A ring of screw heads at the foot of a robot's upper arm needs a cover that people can brush against, and that a technician can push aside by hand and use again.

Datum is the joint face. The arm's flange is 184.8 mm across and 9 mm thick. On it stand twelve screw heads, 10 mm across, on a 174 mm circle, with their tops at 15 mm. Above them the arm is a near-cylinder, 156.4 mm across at 13 mm and 155.8 at 37. The joint below is 190 mm across, and the cover should run on from it smoothly.

The cover is put on over the arm's flange before the joint is closed. It should keep splashes and dust off the screws. It carries no load. 400 a year.

To pass a 184.8 mm flange and then grip a 155.8 mm arm, the cover has to stretch by about a fifth and come back. Silicone does that again and again, and it is soft to the touch. It is moulded as one ring.

The lower part is a 190 mm cylinder, 16.8 mm high, level with the joint. Its bore is 184.5 mm, a light squeeze on the flange, and it clears the screw heads by about a quarter of a millimetre at the side. From there it slopes in and ends at 37 mm, where its edge stands a few millimetres proud of the arm.

The top ends in a lip 1.5 mm high with a 152.5 mm bore. That is 2.1 % under the arm, so it holds itself up and closes the gap without clips or glue. Just under the lip the bore opens by 2.6 mm in radius, so only the lip touches the tube.

The part in OpenSCAD (millimetres):

```openscad
// Shoulder collar.

$fn = 360;

COLLAR_WALL = 2.6;
COLLAR_STRETCH = 0.021;  // its lip is made that much under the link

// Upper arm: radius and height
root = [78.2, 13];
waist = [69.7, 702];
collar_d = 190;
collar_rim = 16;
collar_h = 37;
chamfer = 0.4;

function link_radius(z) =
    root[0] + (waist[0] - root[0]) * (z - root[1]) / (waist[1] - root[1]);

link_flange_radius = collar_d / 2 - COLLAR_WALL;

module collar_outline() {
    outside = collar_d / 2;
    inside = link_flange_radius - 0.15;
    lip = link_radius(collar_h);
    grip = lip * (1 - COLLAR_STRETCH);

    polygon([
        [inside, chamfer],
        [inside + chamfer, 0],
        [outside - chamfer, 0],
        [outside, chamfer],
        [outside, collar_rim + 0.8],
        [lip + COLLAR_WALL + 0.4, collar_h],
        [grip, collar_h],
        [grip, collar_h - 1.5],
        [lip + 1, collar_h - 2.5],
        [inside, collar_rim - 0.4]
    ]);
}

rotate_extrude() collar_outline();
```
